Each wheel of a small delivery robot hangs on two short links. A pin joins each link to the wheel's carrier; that pin is wanted here.

Measured from the pin's middle:
- The carrier is 40 mm wide, with a reamed 8.00 mm hole. The pin must not turn or wander in it.
- On either side the link runs on a flanged polymer bush of 8.06 mm bore, from 20.9 to 30.9 mm out. The bushes turn on the pin through about 40° and need a smooth, hard surface.
- Something at each end must keep the link from sliding off, without squeezing the bushes. It must come apart for service.
- Worst load, with the suspension on its stop: 2.4 kN on each bush, in the same direction.
- Spray, grit and road salt, no grease.
- 1,600 a year.

Salt, grit and a dry polymer bush call for a hard stainless surface, so the pin is 420, turned, hardened and ground. I grind it to 8.02 mm: 0.02 of interference holds it in the carrier and 0.04 of play is left in the bushes.

The length is 62 mm. The bushes end 30.9 mm from the middle, so a screw head that seats on the pin's end at 31 mm keeps them in place with 0.1 mm to spare a side. Both ends are tapped M5 for 10 mm of grip, and chamfered 0.4 mm to start in the hole.

The threads reach just past the carrier's face, so I check the pin there as a tube. The load acts 5.9 mm out: 2,400 N x 5.9 mm = 14.2 Nm. An 8 mm pin with a 5 mm hole has a section modulus of 43 mm³, which gives about 330 MPa. Hardened 420 bears that easily; soft bar would be near its limit.

CAD program (FreeCAD, mm):

```python
"""Carrier pin."""

import math
import FreeCAD as App
import Part
from FreeCAD import Vector

FIT = 0.02
YOKE_W = 62
PIN_D = 8


def tan(a):
    return math.tan(math.radians(a))


PITCH = {3: 0.5, 4: 0.7, 5: 0.8, 6: 1, 8: 1.25, 10: 1.5}
DRILL_POINT = 140


def tap_depths(d, grip):
    """How deep the thread and its drill go for a screw that grips so far."""
    return grip + 2 * PITCH[d], grip + 4 * PITCH[d]


def tapped(d, grip):
    """A blind tapped hole from z = 0 downward."""
    (full, deep), core = tap_depths(d, grip), (d - PITCH[d]) / 2
    point = core / tan(DRILL_POINT / 2)
    thread = Part.makeCylinder(d / 2, full, Vector(0, 0, -full))
    drill = Part.makeCylinder(core, deep - full, Vector(0, 0, -deep))
    tip = Part.makeCone(0, core, point, Vector(0, 0, -deep - point))
    return thread.multiFuse([drill, tip]).removeSplitter()


SHORT_PIN = YOKE_W
PIN_GRIP = 10

length = SHORT_PIN
d = PIN_D + FIT

pin = Part.makeCylinder(d / 2, length, Vector(0, 0, -length / 2))
pin = pin.makeChamfer(0.4, [e for e in pin.Edges if isinstance(e.Curve, Part.Circle)])

hole = tapped(5, PIN_GRIP).translated(Vector(0, 0, length / 2))
pin = pin.cut(hole)
pin = pin.cut(hole.rotated(Vector(0, 0, 0), Vector(1, 0, 0), 180))

result = pin
Part.show(result)
```
